Turned by a small gearmotor, this part raises and lowers the cutter of a robotic mower and must hold it in place when the power is off.

All heights are from the underside of the lower bearing. Two 626 bearings (6 x 19 x 6 mm) carry it, at 0 to 6 mm and at 103 to 109 mm. A plastic nut, 16 mm long, travels so that it covers everything from 32 to 98 mm. A plastic gear 7 mm wide sits at 113 to 120 mm; its bore is 6 mm with a flat 2.5 mm from the centre. The gear must slide on by hand, because pressing would damage the gearmotor beside it, and a DIN 6799 size 4 clip keeps it. The lid above is at 130 mm.

The load is 100 N along the axis, the gearmotor gives 0.35 N m at 90 rpm, and the 50 mm stroke may take half a minute. Damp air, no upkeep. 60,000 a year.

Holding without power calls for a thread with a small lead. M10 x 1.5 has a lead angle of 3°, far below the friction angle of steel on plastic, so the nut can't drive it back. With a friction of 0.2 on the 60° thread the load needs 100 × 4.5 mm × tan 16° = 0.13 N m, and at 90 rpm the stroke takes 22 s.

The thread runs from 11 to 99 mm and covers the nut's whole path. Below and above it the shaft is 8 mm thick and ends in shoulders at 6 and 103 mm, which rest on the bearings' inner rings and take the axial load. The 6 mm journals are ground for the bearings.

The upper journal carries on to 124 mm. It has a milled flat for the gear and, just above the gear, a 4 mm groove for the clip.

Stainless 304 needs no plating. At this volume the blank is turned on automatic lathes from 9 mm bar, about the thread's pitch diameter, so the thread can be rolled without cutting. Cold heading doesn't suit it: no part of the blank is thicker than 9 mm, and the 6 mm journals would take a 56% cut in section and still need their square shoulders turned.

The part in CadQuery (millimetres):

```python
"""Lead screw. M10 x 1.5 between two 626 bearings; it locks itself.
The underside of the lower bearing, from which the brief measures, lies at z = 119."""

import cadquery as cq

LEAD_D = 10
BRIDGE_Z = 222
GEAR_Z = 232
GEAR_W = 7
LIFT_SHAFT = 21
JOURNAL_Z = 119

THREAD_Z, GEAR_FLAT = (JOURNAL_Z + 11, BRIDGE_Z - 4), 2.5
CLIP_D, CLIP_T, CLIP_Z = 4, 0.7, GEAR_Z + GEAR_W + 0.1  # E-clip DIN 6799 4


def clip_groove():
    return (
        cq.Workplane("XY", origin=(0, 0, CLIP_Z))
        .circle(4)
        .circle(CLIP_D / 2)
        .extrude(CLIP_T + 0.05)
    )


def lead_screw_outline(thread=LEAD_D / 2, journal=3):
    (z0, z1), top = THREAD_Z, BRIDGE_Z + LIFT_SHAFT
    return [
        (0, JOURNAL_Z), (journal - 0.4, JOURNAL_Z), (journal, JOURNAL_Z + 0.4),
        (journal, JOURNAL_Z + 6), (4, JOURNAL_Z + 6),
        (4, z0), (thread, z0 + thread - 4), (thread, z1 - thread + 4), (4, z1),
        (4, BRIDGE_Z), (journal, BRIDGE_Z),
        (journal, top - 0.4), (journal - 0.4, top), (0, top),
    ]


gear_flat = cq.Workplane("XY", origin=(GEAR_FLAT, 0, GEAR_Z)).box(
    4 - GEAR_FLAT, 8, BRIDGE_Z + LIFT_SHAFT - GEAR_Z, centered=(False, True, False)
)

result = (
    cq.Workplane("XZ")
    .polyline(lead_screw_outline())
    .close()
    .revolve(360, (0, 0), (0, 1))
    .cut(gear_flat)
    .cut(clip_groove())
)
```
